Landing leg for a spraying drone of 50 kg loaded; four share the weight. All distances run down the leg from its top end.

1. The top stands in a socket with a 20.1 mm bore, 40 mm deep. An M4 bolt crosses it at 24 mm.
2. A clamp for a brace grips a 20 mm diameter at 462.1 mm.
3. The foot stands on a 20 mm skid tube whose axis crosses at 603.4 mm. The skid's clamp also grips the leg, up to 34 mm above that axis.
4. Both clamps have pegs, 4.4 mm across, that enter from two opposite sides: at 462.1 mm, and at 579.4 mm. Bolt and pegs all lie in the plane in which the leg leans, 12.5° from upright.
5. A landing puts 245 N upright on the foot. The brace holds the leg sideways.

2,000 a year, hosed daily.

The socket and clamps fix the outside at 20 mm, so what remains to choose is the metal and the wall. Drawn 6061 tube with a 17 mm bore needs only sawing, drilling and anodising.

The leg bends most at the brace. The sideways part of the load is 245 × sin 12.5° = 53 N, and it acts 141 mm below: 7.5 N m. The peg holes lie where this bending is greatest and leave about 260 mm³, so the stress is 29 MPa. That leaves ample margin for a landing on one skid.

It is cut to 593.4 mm, so that the foot stops on the skid's surface and pushes on it directly. The pegs carry none of that push. Their holes are 4.5 mm, and the bolt's is 4.1 mm, closer, since it alone keeps the leg from dropping out.

The part in OpenSCAD (millimetres):

```openscad
// Leg. z runs up from the foot's end; the top end, from which the brief measures, is at z = 593.4.

$fn = 96;

ARM_HEIGHT = 635;
BOLT_HOLE = 4.1;
BEAM_H = 50;
HALF_H = BEAM_H / 2;
LEG_D = 20;
LEG_BORE = 17;
LEG_LEAN = 12.5;
SOCKET_SEAT = 6;
SOCKET_BOLT = 30;
BRACE_Z = -482;
FOAM_D = 30;
PEG_HOLE = 4.5;
PEG_BRANCH = 24;
BRACE_DOWN = (-BRACE_Z - HALF_H) / cos(LEG_LEAN);  // along the leg
SKID_DOWN = (ARM_HEIGHT - FOAM_D / 2 - HALF_H) / cos(LEG_LEAN);
LEG_L = SKID_DOWN - SOCKET_SEAT - LEG_D / 2;
ALONG_X = [0, 90, 0];
eps = 0.01;

module tube(d, bore, length) {
    difference() {
        cylinder(d = d, h = length);
        translate([0, 0, -eps])
            cylinder(d = bore, h = length + 2 * eps);
    }
}

PEG_IN = PEG_BRANCH - LEG_D / 2;  // from the end of a tube that is a tee's branch
holes = [  // each hole as [z, diameter]
    [PEG_IN, PEG_HOLE],
    [LEG_L + SOCKET_SEAT - BRACE_DOWN, PEG_HOLE],
    [LEG_L + SOCKET_SEAT - SOCKET_BOLT, BOLT_HOLE]
];

difference() {
    tube(LEG_D, LEG_BORE, LEG_L);
    for (hole = holes)
        translate([0, 0, hole[0]])
            rotate(ALONG_X)
                cylinder(d = hole[1], h = 2 * LEG_D, center = true);
}
```
